This part seats a slim position switch on the 11 mm tube of an air cylinder, and 40,000 are needed a year. With heights from the tube's axis, the switch is 4.2 mm wide from 6.5 to 9.6 mm, with a 3 mm rib above to 11.1; it slides in from one end, all but a round boss at its lead end, 4.4 mm across, which begins 19.9 mm from its M2 set screw. That screw is tightened only once the holder is clamped on the tube; it then presses down with about 100 N, so that the switch's shoulders push up equally hard. Lengthwise, from that screw, a clamp bracket 11 mm long is centred 3.5 or 7 mm toward the switch's lead end; it presses down at 10.6 mm high and straddles 6.3 mm above 8.3 mm, between band ears 7 mm apart. The cylinder's cover stands 4.5 mm beyond the screw on the other side.

The room between switch and bracket leaves walls of only about 0.7 mm, and the set screw tries to spread them. I estimate some 90 MPa there. Glass-filled plastic bears about a third of that for good; zinc yields near 220. It creeps too under a lasting load, if more slowly, so the set screw will lose some of its force with time; how much is still to be tested. Die casting gives the shape in one shot.

The underside is a saddle of 5.5 mm radius, so that the tube backs the floor, which is only 0.7 to 0.8 mm thick at its thinnest line. The channel is 4.4 mm wide at its middle, with its floor at 6.3 mm. Two lips at 9.6 mm leave a 3.2 mm slot for the rib and hold the shoulders down. The holder is 22 mm long and ends 2.3 mm past the screw, clear of the cover.

Two cores form the channel and meet in its middle, so it widens to both ends by 0.6 degrees. That is little draft, but more would eat the walls; the first castings must prove it. Rounded inner corners, 0.3 mm at the floor and 0.1 under the lips, ease the stress.

The model, in CadQuery:

```python
"""Switch holder. x runs along the tube, with the set screw at x = 3.5 and the switch's lead end toward -x; z is the height from the tube's axis."""

import math
import cadquery as cq

EDGE = 0.3  # broken edges and lead-ins
DRAFT = 0.6  # degrees, on moulded walls
TUBE_D = 11
HOLDER_X, HOLDER_L, HOLDER_Z, HOLDER_FLOOR, HOLDER_STEP, HOLDER_TOP = -16.2, 22, 5, 6.3, 7.8, 10.6
HOLDER_W, HOLDER_UPPER_W, CHANNEL_W, LIP_GAP = 6.5, 6.1, 4.4, 3.2
CHANNEL_R = 0.3  # inside corners of the die-cast holder
SWITCH_SHOULDER = 9.6


def slope(degrees):
    return math.tan(math.radians(degrees))


SEAT_R = TUBE_D / 2


def mirrored(*corners):
    """An outline in y and z, from the corners of its right half."""
    return [*corners, *[(-y, z) for y, z in reversed(corners)]]


HOLDER_MIDDLE = HOLDER_X + HOLDER_L / 2


def channel(x):
    """The holder's channel at x. It widens from the middle to both ends, which is the draft of its two cores."""
    e = abs(x - HOLDER_MIDDLE) * slope(DRAFT)
    outline = mirrored(
        (CHANNEL_W / 2 + e, HOLDER_FLOOR - e),
        (CHANNEL_W / 2 + e, SWITCH_SHOULDER + e),
        (LIP_GAP / 2 + e, SWITCH_SHOULDER + e),
        (LIP_GAP / 2 + e, HOLDER_TOP + 1),
    )
    return (
        cq.Sketch()
        .polygon([*outline, outline[0]])
        .vertices("<Y")
        .fillet(CHANNEL_R)
        .reset()
        .moved(cq.Location(cq.Vector(0, 0, x)))
    )


lean = (HOLDER_TOP - HOLDER_STEP) * slope(DRAFT)
body = (
    cq.Workplane("YZ", origin=(HOLDER_X, 0, 0))
    .polyline(
        mirrored(
            (HOLDER_W / 2, HOLDER_Z),
            (HOLDER_W / 2 - lean, HOLDER_STEP),
            (HOLDER_UPPER_W / 2, HOLDER_STEP + EDGE),
            (HOLDER_UPPER_W / 2 - lean, HOLDER_TOP),
        )
    )
    .close()
    .extrude(HOLDER_L)
)
seat = cq.Workplane("YZ", origin=(HOLDER_X, 0, 0)).circle(SEAT_R).extrude(HOLDER_L)
cores = (
    cq.Workplane("YZ")
    .placeSketch(*[channel(x) for x in (HOLDER_X, HOLDER_MIDDLE, HOLDER_X + HOLDER_L)])
    .loft(ruled=True)
)

result = body.cut(seat).cut(cores)
```
